This bulkhead closes the rear of a drone's pod, carries its petrol engine and separates it from the tank bay.

Datum: crankshaft axis, which is also the centre of the pod; x toward the left wing, z up.
- Pod inside: 147 × 153 mm, corner radius 12.5 mm, with a lip in front to seat against.
- Engine mounts: four M5 bolts at x = ±26, z = ±26, with 15 mm washers.
- The starter reaches forward through the middle into a sealed well of 46 mm bore, flange 56 mm.
- Grommets for 12 mm holes at (−56, −50), (−56, 24), (24, 62) and (56, −50). They suit a 6 mm wall.
- A 2 mm throttle rod crosses at (−29, 49) and shifts up to 5 mm in height.
- An outside shelf plugs in with two tabs, 20 × 6 mm, at x = ±40, z = −67.
- Engine: 1.65 kg, about 120 N static thrust, 3.7 N m. Petrol may splash it.
- Two needed yearly.

Thrust pushes this wall forward against the pod's lip, so the glue only has to seal and hold it there. At 2.5 g the engine's 40 N, about 0.1 m behind the wall, makes 4 N m. Over bolts 52 mm apart that is some 40 N a bolt, little for 6 mm plywood under large washers. The grommets want that thickness too.

Laser cutting puts every opening in one flat profile, so the bolts, well and grommets keep their places to each other. The 46 mm centre hole matches the starter's well and leaves 11 mm of wood to each bolt hole.

The throttle rod gets an upright slot, 20 × 8 mm, for its change of height. On its own, that leaves some 140 mm² open round the rod, through which petrol spray, vapour or flame can pass between engine and tank bay. So a patch of 1 mm nitrile rubber, 14 mm wide and 25 mm high, is glued over the slot on the engine's side with fuel-proof contact adhesive. It has an upright slit of 8 mm, from z = 48 to 56, for the rod, which spreads it by 2 mm and leaves about 5 mm² open. The rod goes through the slit before its front clevis is screwed on. Rubber and plywood both burn, so they hold a flame back only for a while. The shelf's tabs have 0.15 mm of glue all round. The wall still needs a fuel-proof varnish, to keep petrol out of the wood and its cut edges.

The model, in build123d:

```python
"""Firewall. Here the crankshaft axis lies at z = 42; y = 0 is the engine's side, and the wall reaches forward to y = -6."""

from build123d import *

CUT = Mode.SUBTRACT
GLUE = 0.15  # bond line
CLEAR = {2: 2.2, 2.2: 2.4, 2.9: 3.1, 3: 3.4, 4: 4.5, 5: 5.5}  # clearance holes
POD_W, POD_H, POD_R, POD_Z, POD_WALL = 150, 156, 14, 42, 1.5
FIREWALL_T = 6
TAB_W = 20
TAB_X = 40
IGNITION_SHELF_Z = -28
WELL_D = 46
STARTER_HOLE, IGNITION_HOLE, FUEL_HOLE, VENT_HOLE, GROMMET = (-56, -8), (-56, 66), (24, 104), (56, -8), (8.4, 12, 14)  # in the firewall
FIREWALL_HOLES = [STARTER_HOLE, IGNITION_HOLE, FUEL_HOLE, VENT_HOLE]
ENGINE_BOLTS = 52
THROTTLE_X = -29


def across(y):
    """The plane across the aircraft at y, in which a sketch's coordinates are x and z."""
    return Plane.XZ.offset(-y)


def pod_face(y, inset=0, share=1):
    with BuildSketch(across(y)) as section:
        with Locations((0, POD_Z)):
            RectangleRounded(POD_W * share - 2 * inset, POD_H * share - 2 * inset, max(POD_R * (0.2 + 0.8 * share) - inset, 0.5))
    return section.sketch


with BuildPart() as plate:
    extrude(pod_face(0, POD_WALL + GLUE), amount=FIREWALL_T, dir=(0, -1, 0))
    with BuildSketch(across(0)):
        with Locations((0, POD_Z)):
            Circle(WELL_D / 2)
            with GridLocations(ENGINE_BOLTS, ENGINE_BOLTS, 2, 2):
                Circle(CLEAR[5] / 2)
        with Locations(*FIREWALL_HOLES):
            Circle(GROMMET[1] / 2)
        with Locations((THROTTLE_X, 91)):  # a slit patch of nitrile rubber covers this slot on the engine's side
            SlotOverall(20, 8, rotation=90)
        with Locations(*[(x, IGNITION_SHELF_Z + FIREWALL_T / 2) for x in (-TAB_X, TAB_X)]):
            Rectangle(TAB_W + 2 * GLUE, FIREWALL_T + 2 * GLUE)
    extrude(amount=FIREWALL_T, mode=CUT)

result = plate.part
```
